Six aluminium splice protectors, each 30 mm long, 1.2 thick and standing 3.2 high, must sit side by side in a fibre cassette, pushed in by fingertip and lifted out singly with tweezers. Taking the middle of the innermost protector on the cassette's floor as zero, x along it and y towards the cassette's wall, the 1.2 mm floor has 3.3 mm holes at x ±6, y −8, and two spring hooks 22.3 apart at y −5 whose 0.45 mm barbs start 5.15 above the floor. The cover lies 6.8 mm up and the wall stands at y 19.5, with at least 5 mm to be kept free before it as a lane for loose fibre, which must not stray among the splices; 8,000 a year.

Six protectors and a fibre lane share 19.5 mm, so the pitch has to be small: 2.2 mm, with 0.9 mm leaves between. Straight leaves would depend on an exact gap. These bow by 0.35 mm, so a protector touches the middle of one leaf and the ends of the next and springs them about 0.2 mm. Acetal keeps that spring.

The leaves hang between two bars, 16 mm apart, and their tops are bevelled as a lead-in. The comb is 22 mm long, so 4 mm of each protector stands out at both ends for tweezers.

The last leaf is a fence, 6.6 mm high and bowed outward 1.2 mm. It keeps the loose fibre out and leaves nearly 6 mm of lane.

Two 3 mm pegs locate the sole, and ledges 5 mm high at its ends pass under the hooks. Nothing is undercut, so the mould is two plain halves.

CAD program (FreeCAD, mm):

```python
"""Splice holder. A comb of bowed leaves on two bars. Each presses a protector lightly against the ends of the next; both ends of the protector stand free for tweezers."""

from math import radians, tan

import FreeCAD as App
import Part
from FreeCAD import Vector

PORTS = 12
CASSETTE_H = 8
BASE_T = 1.2
DRAFT = 1
HOLDER_L = 22
HOLDER_T = 1.5
HOLDER_PEG = (6, -8)
HOLDER_PEG_D = 3
SOLE_Y, SOLE_W, BAR_W, LEDGE_T, LEDGE_H = -13, 10, 3, 1.2, 5
SPLICES, SPLICE_PITCH, PROTECTOR = PORTS // 2, 2.2, (30, 1.2, 3.2)
FIN_T, FIN_H, FIN_BOW, FIN_LEAD = 0.9, 4.5, 0.35, (0.25, 0.7)
FIN_GRIP = 0.1  # the leaves are drawn relaxed, this far into each side of a protector
FIN_ROOT = 1  # the leaves are lofted from this far below the foot, then trimmed flat
FENCE_H, FENCE_BOW = CASSETTE_H - BASE_T - 0.2, 1.2
SIDES = (-1, 1)
HOLDER_PEGS = [(s * HOLDER_PEG[0], HOLDER_PEG[1]) for s in SIDES]


def fin(bow, height):
    """A leaf along x that bows toward +y, with a lead-in on both sides."""
    foot, top = FIN_T / 2, FIN_T / 2 - height * tan(radians(DRAFT / 2))
    root = foot + FIN_ROOT * (foot - top) / (height - FIN_LEAD[1])
    side = [(root, -FIN_ROOT), (top, height - FIN_LEAD[1]), (top - FIN_LEAD[0], height)]
    profile = side + [(-u, v) for u, v in reversed(side)]
    sections = []
    for x, shift in [(-HOLDER_L / 2, 0), (0, bow), (HOLDER_L / 2, 0)]:
        points = [Vector(x, u + shift, v) for u, v in profile]
        sections.append(Part.makePolygon(points + points[:1]))
    leaf = Part.makeLoft(sections, True, False, False, 8)
    below = Part.makeBox(2 * HOLDER_L, 2 * HOLDER_L, HOLDER_L, Vector(-HOLDER_L, -HOLDER_L, -HOLDER_L))
    return leaf.cut(below)


*leaves, fence = [(0, (k - 1) * SPLICE_PITCH + (PROTECTOR[1] + FIN_T) / 2 - FIN_GRIP) for k in range(SPLICES + 1)]

sole = Part.makeBox(HOLDER_L, SOLE_W, HOLDER_T, Vector(-HOLDER_L / 2, SOLE_Y, 0))
bars = [
    Part.makeBox(
        BAR_W, fence[1] + FIN_T / 3 - SOLE_Y, HOLDER_T,
        Vector(s * (HOLDER_L - BAR_W) / 2 - BAR_W / 2, SOLE_Y, 0),
    )
    for s in SIDES
]

# ledges for the catches
rise = LEDGE_H - HOLDER_T
inset = rise * tan(radians(DRAFT / 2))
ledge = Part.makeWedge(
    -LEDGE_T / 2, 0, -SOLE_W / 2, -SOLE_W / 2 + inset, -LEDGE_T / 2 + inset,
    LEDGE_T / 2, rise, SOLE_W / 2, SOLE_W / 2 - inset, LEDGE_T / 2 - inset,
)
ledge.rotate(Vector(0, 0, 0), Vector(1, 0, 0), 90)
ledges = [
    ledge.translated(Vector(s * (HOLDER_L - LEDGE_T) / 2, SOLE_Y + SOLE_W / 2, HOLDER_T))
    for s in SIDES
]

leaf = fin(FIN_BOW, FIN_H)
fins = [leaf.translated(Vector(x, y, 0)) for x, y in leaves]
fins.append(fin(FENCE_BOW, FENCE_H).translated(Vector(fence[0], fence[1], 0)))

peg_h = BASE_T - 0.2
pegs = [Part.makeCylinder(HOLDER_PEG_D / 2, peg_h, Vector(x, y, -peg_h)) for x, y in HOLDER_PEGS]

holder = sole.multiFuse(bars + ledges + fins + pegs).removeSplitter()

result = holder
Part.show(result)
```
